Close the service opening in the side of a painting robot's wrist head. Through it the fitter reaches a gear's end screw; afterwards it must keep paint out and grease in.

- The opening is a 52 mm bore in a flat that is 75 mm wide at its narrowest.
- Around it are three M4 threads, 9 mm deep, on a 63 mm circle, at 60°, 180° and 300°.
- The joint face gets liquid sealant.
- The head swings close to wet window frames, so keep the cap low.
- No load beyond a knock by hand.
- It comes off only for service; 30 a year.

The flat is 75 mm wide, so a 72 mm disc stays just inside it, and the heads of the M4 screws on the 63 mm circle stay just inside the disc. Three screws are enough for a lid with no load.

It stands 5 mm proud. An M4 x 12 screw then has 7 mm in the head's 9 mm threads. A chamfer of 1 mm runs round the outer edge.

On the back a spigot of 51.9 mm, 4 mm deep, drops into the 52 mm bore. It centres the cap while the sealant is wet and keeps squeezed-out sealant near the edge, away from the gears. The 0.1 mm of play lets it come out again without a puller.

All of it is round, so it is turned from 6061 bar and then drilled with three 4.5 mm holes. Aluminium keeps weight off the end of the arm.

The model, in CadQuery:

```python
"""Head cap."""

import cadquery as cq

CAP_BORE = 52
CAP_CIRCLE = 63
CLEAR = {3: 3.4, 4: 4.5, 5: 5.5, 6: 6.6, 8: 9, 10: 11, 12: 13.5, 16: 17.5, 20: 22}

cap = (
    cq.Workplane("XY")
    .circle(72 / 2)
    .extrude(5)
    .faces(">Z")
    .edges()
    .chamfer(1)
    .faces("<Z")
    .workplane()
    .circle((CAP_BORE - 0.1) / 2)
    .extrude(4)
    .faces("<Z")
    .edges()
    .chamfer(0.5)
    .faces(">Z")
    .workplane(origin=(0, 0, 5))
    .polarArray(CAP_CIRCLE / 2, 60, 360, 3)
    .hole(CLEAR[4])
)

result = cap
```
